Novices flying a small quadcopter need something removable between each propeller's outer side and their hands or the walls. Heights are from the frame plate's underside on the motor's axis: blade tips sweep a 25.5 mm radius at 12.9 to 13.8 mm, and the hub's top is at 14.4 mm; the aircraft's body covers the inner side, and the ground is 14 mm below. It attaches through the 1.7 mm plate to three M1.4 threads, 1.6 mm deep, on a 6.6 mm circle, one of them straight outward, using screws 4.5 mm long with 2.5 mm heads. The motor's shaft, with a 2.9 mm clip on it, ends 0.1 mm above the plate's underside, in a 3.4 mm hole through the plate. A 3 N push from outside must not bring it into the blades, it must survive crashes, and 12,000 are needed a year.

The guard has to bend in a crash and spring back, so I mould it in polycarbonate. It covers only about 150° on the outer side, which saves mass.

A rail of five straight sides, 0.9 mm thick and 5.2 mm high, stands from 12.0 to 17.2 mm and so covers the tips' path. Its inner radius of 27.8 mm leaves 2.3 mm to the blades. Three spokes carry it from below, each with a 1.5 mm rib that runs on up the rail, and gussets brace the joints. A flat cage above, on six struts, helps to keep fingers off the blades from the top, though a thin one still fits between the struts. The cage ends 13.6 mm from the axis, and nearer the hub or on the aircraft's side any finger reaches the blades from above. From below, any finger reaches the blades through the gaps of about 30 mm between the spokes, so the manual must tell the flier to disarm the motors before a hand comes near.

The foot is 2.8 mm thick, with a pocket that leaves a 1.2 mm floor. The screw heads lie inside, and 4.5 - 1.2 - 1.7 = 1.6 mm of thread reaches the motor. In PA6, with ribs 1.1 mm wide, I estimate 4.6 N to touch a blade when dry. Moist nylon keeps only about a third of that stiffness, so about 1.5 N is then enough, which misses the 3 N by half. Polycarbonate also springs back but keeps about 2300 MPa when moist, against 3000 for dry nylon. Ribs 1.5 mm wide add about a fifth: 4.6 x 2300 / 3000 x 1.2 = 4.2 N, which is over the 3 N. That still needs a test. Liquid thread locker can crack polycarbonate, so the screws have a dry locking patch instead.

The model, in build123d:

```python
"""Guard, moulded in polycarbonate. Z = 0 is the foot's underside, 2.8 mm below the frame plate's underside; +X points outward from the aircraft."""

import math
from build123d import *

CLIP_RELIEF_D = 3.4
MOTOR_PCD = 6.6
MOTOR_HOLE_D = 1.5
GUARD_R, GUARD_WALL, GUARD_TOP, GUARD_RAIL_H, GUARD_STEP = 27.8, 0.9, 20, 5.2, 36
GUARD_FOOT_R, GUARD_FOOT_T, GUARD_SPOKE_W, GUARD_CAGE_R, GUARD_CAGE_T, GUARD_GUSSET, GUARD_BEAD = 7, 2.8, 2.6, 13.6, 1.3, 3, 1.2
GUARD_POCKET_D, GUARD_FLOOR = 9.6, 1.2  # the screws' heads lie in the foot
GUARD_SPOKE_T, GUARD_RIB_W, GUARD_RIB_TOP, GUARD_DRAFT = 1.1, 1.5, 0.7, 0.6  # a rib as deep as the foot runs under each spoke and up the rail
GUARD_BOWL = [(0, GUARD_FOOT_T, 0), (9, GUARD_FOOT_T, 8), (20, 4.4, 8), (25.4, 7, 6), (GUARD_R, 10.4, 3.6), (GUARD_R, GUARD_TOP, 0)]
LOW = (Align.CENTER, Align.CENTER, Align.MIN)


def polar(r, angle):
    return r * math.cos(math.radians(angle)), r * math.sin(math.radians(angle))


def turned(corners, angle):
    c, s = polar(1, angle)
    return [(x * c - y * s, x * s + y * c, *rest) for x, y, *rest in corners]


def rounded(corners):
    """The face inside corners (x, y, radius)."""
    edges, ends = [], []
    for before, (x, y, *r), after in zip([corners[-1], *corners], corners, [*corners[1:], corners[0]]):
        at = Vector(x, y)
        a, b = (Vector(*before[:2]) - at).normalized(), (Vector(*after[:2]) - at).normalized()
        half, r = math.radians(a.get_angle(b)) / 2, r[0] if r else 0
        ends.append((at + a * (r / math.tan(half)), at + b * (r / math.tan(half))))
        if r:
            edges.append(Edge.make_three_point_arc(ends[-1][0], at + (a + b).normalized() * (r / math.sin(half) - r), ends[-1][1]))
    edges += [Edge.make_line(p[1], q[0]) for p, q in zip(ends, [*ends[1:], ends[0]]) if (p[1] - q[0]).length > 1e-6]
    face = Face(Wire(edges))
    return face if face.normal_at().Z > 0 else -face


GUARD_SIDES = [k * GUARD_STEP for k in (-2, -1, 0, 1, 2)]
GUARD_SPOKES = GUARD_SIDES[::2]


def guard_chain(r, past):
    """Five sides of a decagon of inner radius r; the outer two end so far past their middles."""
    corners = [polar(r / math.cos(math.radians(GUARD_STEP / 2)), a + GUARD_STEP / 2) for a in GUARD_SIDES[:-1]]
    return [*turned([(r, -past)], GUARD_SIDES[0]), *corners, *turned([(r, past)], GUARD_SIDES[-1])]


def guard_under(depths):
    """The outer face of a spoke or its rib, so far from each corner of the inner face, from the rail down to the foot."""
    line, corners = [Vector(r, z) for r, z, _ in GUARD_BOWL], []
    for k, depth in enumerate(depths):
        ways = [(line[n + 1] - line[n]).normalized() for n in (k - 1, k) if 0 <= n < len(line) - 1]
        along = (ways[0] + ways[-1]).normalized()
        corner = line[k] + Vector(along.Y, -along.X) * depth / along.dot(ways[0])
        corners.append((corner.X, corner.Y, GUARD_BOWL[k][2]))
    return corners[::-1]


w, half, t, deep, rail = GUARD_WALL, GUARD_SPOKE_W / 2, GUARD_SPOKE_T, GUARD_FOOT_T, GUARD_TOP - GUARD_RAIL_H
lean, rib = GUARD_TOP * math.tan(math.radians(GUARD_DRAFT)), w + GUARD_RIB_TOP
with BuildPart() as spoke:
    with BuildSketch(Plane.XZ):
        add(rounded(GUARD_BOWL + guard_under((deep, deep, deep, deep - 0.4, rib, rib + lean))))
    extrude(amount=half, both=True)
    with BuildSketch(Plane.YZ):
        add(rounded([(-GUARD_RIB_W / 2, 0), (GUARD_RIB_W / 2, 0), (GUARD_RIB_W / 2 + lean, GUARD_TOP), (-GUARD_RIB_W / 2 - lean, GUARD_TOP)]))
    extrude(amount=2 * GUARD_R, mode=Mode.INTERSECT)
    with BuildSketch(Plane.XZ):
        add(rounded(GUARD_BOWL + guard_under((t, t, t, t, w, w))))
    extrude(amount=half, both=True)
with BuildPart() as part:
    with BuildSketch():
        add(rounded([(*polar(GUARD_FOOT_R, a), 1.5) for a in range(0, 360, 60)]))
    extrude(amount=GUARD_FOOT_T)
    with Locations(*[Rot(0, 0, a) for a in GUARD_SPOKES]):
        add(spoke.part)
    with BuildSketch(Plane.XY.offset(rail)):
        add(rounded(guard_chain(GUARD_R + w, half) + guard_chain(GUARD_R, half)[::-1]))
        with Locations(*guard_chain(GUARD_R + w, half)[1:-1]):
            Circle(GUARD_BEAD / 2)
    extrude(amount=GUARD_RAIL_H)
    # Gussets between spokes and rail
    for angle, sides in zip(GUARD_SPOKES, ((1,), (1, -1), (-1,))):
        with BuildSketch(Plane.YZ.rotated((0, 0, angle)).offset(GUARD_R)):
            for s in sides:
                low, wide = rail - GUARD_GUSSET, s * (half + GUARD_GUSSET)
                add(rounded([(0, low), (s * half, low), (s * half, rail, GUARD_GUSSET - 0.1), (wide, rail), (wide, rail + 1), (0, rail + 1)]))
        extrude(amount=w)
    # The cage over the blades: an inner rail on six struts
    with BuildSketch(Plane.XY.offset(GUARD_TOP - GUARD_CAGE_T)):
        inner, outer = guard_chain(GUARD_CAGE_R + w / 2, half - w / 2), guard_chain(GUARD_R + w / 2, half - w / 2)
        add(offset(rounded(outer + [(*p, 1.4) for p in inner[::-1]]), w / 2, kind=Kind.INTERSECTION, mode=Mode.PRIVATE))
        for k in range(len(GUARD_SIDES)):
            add(offset(rounded([outer[k], outer[k + 1], (*inner[k + 1], 1.4), (*inner[k], 1.4)]), -w / 2, mode=Mode.PRIVATE), mode=Mode.SUBTRACT)
    extrude(amount=GUARD_CAGE_T)
    Cylinder(GUARD_POCKET_D / 2, GUARD_FOOT_T - GUARD_FLOOR, align=LOW, mode=Mode.SUBTRACT)
    Cylinder(CLIP_RELIEF_D / 2, GUARD_FOOT_T, align=LOW, mode=Mode.SUBTRACT)
    with PolarLocations(MOTOR_PCD / 2, 6):
        Cylinder(MOTOR_HOLE_D / 2, GUARD_FOOT_T, align=LOW, mode=Mode.SUBTRACT)

result = part.part
```
